- Raises a cutting machine's control and gas panel to working height above a flat steel bracket.
- Datum: the front inner fixing hole on the bracket's top; x to the rear, y outwards.
- Bracket: M5 threads at (0, 0), (440, 0), (0, 580) and (440, 580).
- The equipment stands 178 mm above the bracket.
- A beam's end hangs over the bracket's inner edge: x = 290 to 410, out to y = 11 with its screw heads, from 3.2 to 124 mm above the bracket.
- Control: 145 × 280 mm, four M5 screws from below at x = 0 and 100, y = 300 and 520.
- Gas panel: M5 screws at x = 242 and 292, y = 54 and 496.
- Load: 15 kg of equipment, and 200 N from a leaning hand.
- Screws under the top must stay within reach.
- 40 a year, in a dusty workshop.

A folded top hat gives height, feet and a table in one sheet. I laser-cut 2.28 mm S235 and fold it: a top 550 mm wide, two side walls, and 24 mm feet turned outwards, where a driver reaches their screws from above. The inner foot slides under the beam's end from outside, with 3.2 - 2.3 = 0.9 mm to spare, and its wall, at y = 15, clears the beam's screw heads by about 4 mm.

The top is 500 mm deep, enough for the control in front and the panel behind it. Even with all 350 N lumped in the middle of a simple 550 mm span, the stress is 48,000 / (500 × 2.28² / 6) = 110 MPa. The walls hold the edges and reduce it.

A back wall is folded down from the top and stops 12 mm above the bracket. The front stays open, so a hand can reach the screws that come up into control and panel. All holes are plain 5.5 mm ones and are cut with the outline.

The part in FreeCAD (millimetres):

```python
"""Shelf."""

import math

import FreeCAD as App
import Part
from FreeCAD import Vector

SHEET = 2.28
HEAVY = 9.53
PLATE = 12.7
CLEAR = {3: 3.4, 4: 4.5, 5: 5.5, 6: 6.6, 8: 9, 10: 11, 12: 13.5}
GIRDER_TOP = 895
BLOCK_TOP = 30
SEAT = PLATE
X_SEAT_Z = GIRDER_TOP + SEAT
CARRIAGE_HIGH = 88.9
BLOCK_SEAT = 1
CARRIAGE_Z = X_SEAT_Z + BLOCK_TOP - BLOCK_SEAT
CARRIAGE_TOP = CARRIAGE_Z + CARRIAGE_HIGH
BRACKET_TOP = CARRIAGE_TOP + HEAVY
SHELF_X, SHELF_Y, SHELF_TOP, SHELF_FOOT = (-390, 110), (3395, 3945), 1213, 24
SHELF_SCREWS = [(x, y) for x in (-350, 90) for y in (SHELF_Y[0] - 15, SHELF_Y[1] + 15)]
CNC_AT = (-300, 3790)
CNC_SCREWS = [(x, y) for x in (-50, 50) for y in (-110, 110)]
PANEL_X = -125
PANEL_Y = 3655
PANEL = (470, 340)
PANEL_SCREWS = [(x, side * (PANEL[0] / 2 - 14)) for x in (17, 67) for side in (-1, 1)]


def holes(points, d, depth):
    """Holes sunk at the points of a face that looks up."""
    return [Part.makeCylinder(d / 2, depth, p - Vector(0, 0, depth)) for p in points]


def level(points, z, x=0, y=0):
    return [Vector(x + a, y + b, z) for a, b in points]


def bend_radius(t):
    return 1.25 * t


def rounded(corners):
    """The face inside a closed line of (point, radius) corners."""
    bends = []
    for i, (p, r) in enumerate(corners):
        if r == 0:
            bends.append((p, p, p))
            continue
        back = (corners[i - 1][0] - p).normalize()
        ahead = (corners[(i + 1) % len(corners)][0] - p).normalize()
        half = back.getAngle(ahead) / 2
        reach = r / math.tan(half)
        middle = p + (back + ahead).normalize() * (r / math.sin(half) - r)
        bends.append((p + back * reach, middle, p + ahead * reach))
    edges = []
    for i, (start, middle, end) in enumerate(bends):
        edges.append(Part.LineSegment(bends[i - 1][2], start).toShape())
        if corners[i][1] > 0:
            edges.append(Part.Arc(start, middle, end).toShape())
    return Part.Face(Part.Wire(edges))


def folded(points, t):
    """The section of a bent sheet: one face follows the points, and the metal lies to their left."""
    line = [Vector(x, y, 0) for x, y in points]
    lefts = [Vector(0, 0, 1).cross(b - a).normalize() for a, b in zip(line, line[1:])]
    pairs = list(zip([lefts[0]] + lefts, lefts + [lefts[-1]]))
    other = [p + (a + b) * (t / (1 + a.dot(b))) for p, (a, b) in zip(line, pairs)]
    inner, outer = bend_radius(t), bend_radius(t) + t
    radii = [(outer, inner) if a.cross(b).z > 0 else (inner, outer) for a, b in pairs[1:-1]]
    radii = [(0, 0)] + radii + [(0, 0)]
    near = [(p, r[0]) for p, r in zip(line, radii)]
    far = [(q, r[1]) for q, r in zip(other, radii)]
    return rounded(near + far[::-1])


def setback(t):
    """From a bent corner's outside to where the flat begins."""
    return bend_radius(t) + t


def make_shelf():
    """The brief's datum lies at x = -350, y = 3380; z = 0 is the bracket's top."""
    (x0, x1), (y0, y1), high, t = SHELF_X, SHELF_Y, SHELF_TOP - BRACKET_TOP, SHEET

    section = folded([(y1 + SHELF_FOOT, t), (y1, t), (y1, high), (y0, high), (y0, t), (y0 - SHELF_FOOT, t)], t)
    hat = section.extrude(Vector(0, 0, x1 - x0 - setback(t)))
    hat.Placement = App.Placement(Vector(x0, 0, 0), App.Rotation(Vector(1, 1, 1), 120))

    section = folded([(x1, 12), (x1, high), (x1 - 40, high)], t)
    flange = section.extrude(Vector(0, 0, y1 - y0 - 2 * setback(t)))
    flange.Placement = App.Placement(Vector(0, y1 - setback(t), 0), App.Rotation(Vector(1, 0, 0), 90))

    shelf = hat.fuse(flange).removeSplitter()
    drills = holes(level(SHELF_SCREWS, t), CLEAR[5], t)
    drills += holes(level(CNC_SCREWS, high, *CNC_AT), CLEAR[5], t)
    drills += holes(level(PANEL_SCREWS, high, PANEL_X, PANEL_Y), CLEAR[5], t)
    return shelf.cut(drills)


result = make_shelf()
Part.show(result)
```
